- Spacer between a robot's tool flange and a brushing tool.
- Robot side: flange 70 mm across, tapered at its rim to a face of 65.8 mm, with the pattern of ISO 9409-1-50-4-M6, which is a recess 31.5 wide and 6 deep, four M6 threads on a 50 circle, 6 mm pin at 25 from the centre. The pin reaches 16 beyond the face.
- Tool side: a 6 mm steel disc with a 31.8 centre hole and the same screw and pin pattern. The screws pass through everything from the tool side.
- Keep the disc at least 10 from the flange face: a conduit nut sits on it, partly under the wrist.
- 58 N m in work, 127 N m peak.
- The rim needs a 5 mm zeroing hole, 7 deep, opposite the pin.
- Hosed with disinfectant.
- 100 a year.

Everything here is round and has to be concentric, so I turn the hub from 316 bar, which stands the disinfectant unpainted. Paint in the joint would let the screws lose tension.

The body is 70 mm across, like the flange, and 12 mm thick. That keeps the disc clear of the wrist and leaves room for the conduit's nut. The flange's full face, 65.8 mm across, carries the moment: it lies flat under the clamping force of the four screws.

A spigot of 31.46 mm centres it in the flange's recess. It is 5 mm long in a 6 mm recess, so the faces meet first. A second spigot, also 31.46 mm but 4 mm long, centres the tool's disc to within 0.17 mm, as the disc's hole is 31.8 mm, and stays within its thickness.

The pin hole is 6.05 mm and goes right through, so one pin sets the angle of hub and tool together. A 20 mm bore runs through the middle. The zeroing hole is drilled at mid-thickness.

The part in build123d (millimetres):

```python
"""Adapter hub. The robot flange's face lies at z = -153, the tool is toward -z, and the pin is on +x."""

import math
from build123d import *

HAND_L = 153
CLEAR = {3: 3.4, 4: 4.5, 5: 5.5, 6: 6.6, 8: 9, 10: 11, 12: 13.5, 16: 17.5}
SLIP = 0.04
DOWEL_HOLE = 6.05
GAUGE_D, GAUGE_DEPTH = 5, 7  # each axis is zeroed by a gauge with a pin in a reamed hole of each of its two links


def polar(r, angle, at=(0, 0)):
    return at[0] + r * math.cos(math.radians(angle)), at[1] + r * math.sin(math.radians(angle))


def circle_of(count, r, start=0, at=(0, 0)):
    return [polar(r, start + 360 * k / count, at) for k in range(count)]


FLANGE_SEAL = (70, 90, 10)
FLANGE_RECESS = 31.5
FLANGE_SCREWS = circle_of(4, 25, 45)
FLANGE_PIN = [(25, 0)]
HUB_T = 12
DISC_T = 6
DISC_Z = -HAND_L - HUB_T - DISC_T


def plane(axis, level=0):
    return {"x": Plane.YZ.offset(level), "y": Plane.XZ.offset(-level), "z": Plane.XY.offset(level)}[axis]


def on(way, level=0, spot=(0, 0)):
    """The place of a piece whose own z points that way ("+x" ... "-z")."""
    flat = plane(way[1], level)
    normal = Vector(*(float(way[0] + "1") * (way[1] == a) for a in "xyz"))
    return Location(Plane(flat.from_local_coords(spot), x_dir=flat.x_dir, z_dir=normal))


def bosses(axis, spots, d, a, b, mode=Mode.ADD):
    with Locations(plane(axis, (a + b) / 2)), Locations(*spots):
        Cylinder(d / 2, abs(b - a), mode=mode)


def holes(axis, spots, d, a, b):
    bosses(axis, spots, d, a, b, Mode.SUBTRACT)


def outline(corners, r=0, lift=lambda u, v: (u, v, 0)):
    """A face from corners (u, v) or (u, v, radius)."""
    corners = [c for c, before in zip(corners, [corners[-1], *corners]) if c[:2] != before[:2]]
    points, legs = [Vector(lift(*c[:2])) for c in corners], []
    for k, (p, c) in enumerate(zip(points, corners)):
        radius = c[2] if len(c) > 2 else r
        a, b = (points[k - 1] - p).normalized(), (points[(k + 1) % len(points)] - p).normalized()
        half = math.radians(a.get_angle(b)) / 2
        legs.append((p + a * radius / math.tan(half), p + (a + b).normalized() * radius * (1 / math.sin(half) - 1), p + b * radius / math.tan(half)) if radius else (p,))
    edges = []
    for leg, following in zip(legs, legs[1:] + legs[:1]):
        if len(leg) > 1:
            edges.append(Edge.make_three_point_arc(*leg))
        edges.append(Edge.make_line(leg[-1], following[0]))
    return Face(Wire(edges))


def turned(profile, axis="z", at=(0, 0), mode=Mode.ADD):
    """Revolves corners (radius, level) or (radius, level, rounding)."""
    place = on("+" + axis, 0, at)
    revolve(place * outline(profile, lift=lambda r, h: (r, 0, h)), Axis(place.position, Plane(place).z_dir), mode=mode)


def steps(outside, inside=None, edge=0.5):
    """The profile of a turned piece from runs (diameter, from, to), in rising order, with its ends chamfered."""
    def side(runs, way):
        points = [(d / 2, z) for d, a, b in runs for z in (a, b)]
        (r0, z0), (r1, z1) = points[0], points[-1]
        return [(r0 - way * edge, z0), (r0, z0 + edge), *points[1:-1], (r1, z1 - edge), (r1 - way * edge, z1)]
    return side(outside, 1) + (side(inside, -1)[::-1] if inside else [(0, outside[-1][2]), (0, outside[0][1])])


def gauge_hole(axis, spot, skin):
    holes(axis, [spot], GAUGE_D, skin - math.copysign(GAUGE_DEPTH, skin), skin + math.copysign(3, skin))


ADAPTER_HUB = steps([(FLANGE_RECESS - SLIP, DISC_Z + 2, DISC_Z + DISC_T), (FLANGE_SEAL[0], DISC_Z + DISC_T, -HAND_L), (FLANGE_RECESS - SLIP, -HAND_L, 5 - HAND_L)], [(20, DISC_Z + 2, 5 - HAND_L)])
HUB_MARK = (0, -HAND_L - HUB_T / 2)

with BuildPart() as hub:
    turned(ADAPTER_HUB)
    holes("z", FLANGE_SCREWS, CLEAR[6], DISC_Z, -HAND_L)
    holes("z", FLANGE_PIN, DOWEL_HOLE, DISC_Z, -HAND_L)
    gauge_hole("x", HUB_MARK, -FLANGE_SEAL[0] / 2)

result = hub.part
```
